Between the last ground roller and the drive sprocket of a rubber-tracked carrier, the belt climbs at about 34 degrees with nothing behind it. Design the stop that it lands on when a stone pushes it inward, with up to 2 kN. Measured forward and up from the roller's axis, the 8 mm side plate offers two 11 mm holes, at (60, 34) and (100, 60) mm; the belt's inner face passes about 40 mm below them and 22 to 23 mm below the plate's own lower edge, and the roller is 90 mm across. The stop sits on the plate's inner face, clear of the sprocket hub's end screw, 29 mm from that face. It works in mud and grit, wears, and must be replaceable; yearly need 600.

Because the part wears, it is bolted on: a bar with round ends, laser cut from 12 mm S235, with two M10 threads. An M10 × 20 screw passes the 8 mm side plate and fills the 12 mm of thread, so nothing stands out toward the sprocket.

The two holes lie on a line at 33 degrees, almost parallel to the belt. A bar 42 mm wide about that line therefore has a lower edge that follows the belt, 18 to 19 mm above its inner face. In normal running they never touch. When a stone lifts the belt, it meets a straight edge, and the 21 mm end radii give it no corner to catch on.

Centred on the holes, these radii would leave only 3 mm between the rear end and the roller. Each centre therefore lies 3 mm inside its hole, which keeps that gap at 6 mm. The outline is symmetrical, so one part serves both sides of the machine and can be turned round when its lower edge is worn.

Wear sets the width. The lower edge of a 36 mm bar would stand only 0.7 to 0.9 mm below the side plate's own. Once that much had worn away, the belt would also land on the plate, which is welded on. At 42 mm the bar has 3.7 mm to wear before that happens.

The model, in CadQuery:

```python
"""Track guide. x runs forward and y up; the roller's axis is at (880, 81)."""

import math
import cadquery as cq


def heading(a, b):
    return math.degrees(math.atan2(b[1] - a[1], b[0] - a[0]))


GUIDE_BOLTS, GUIDE_T = [(940, 115), (980, 141)], 12
GUIDE_W, END_INSET = 42, 3  # 3.7 to wear before the belt meets the side plate; the ends' centres lie inside the holes, to clear the roller

a, b = GUIDE_BOLTS
length = math.dist(a, b) - 2 * END_INSET + GUIDE_W

result = (
    cq.Workplane("XY")
    .center((a[0] + b[0]) / 2, (a[1] + b[1]) / 2)
    .slot2D(length, GUIDE_W, heading(a, b))
    .extrude(GUIDE_T)
    .faces(">Z")
    .workplane(origin=(0, 0, 0))
    .pushPoints(GUIDE_BOLTS)
    .hole(10)
)
```
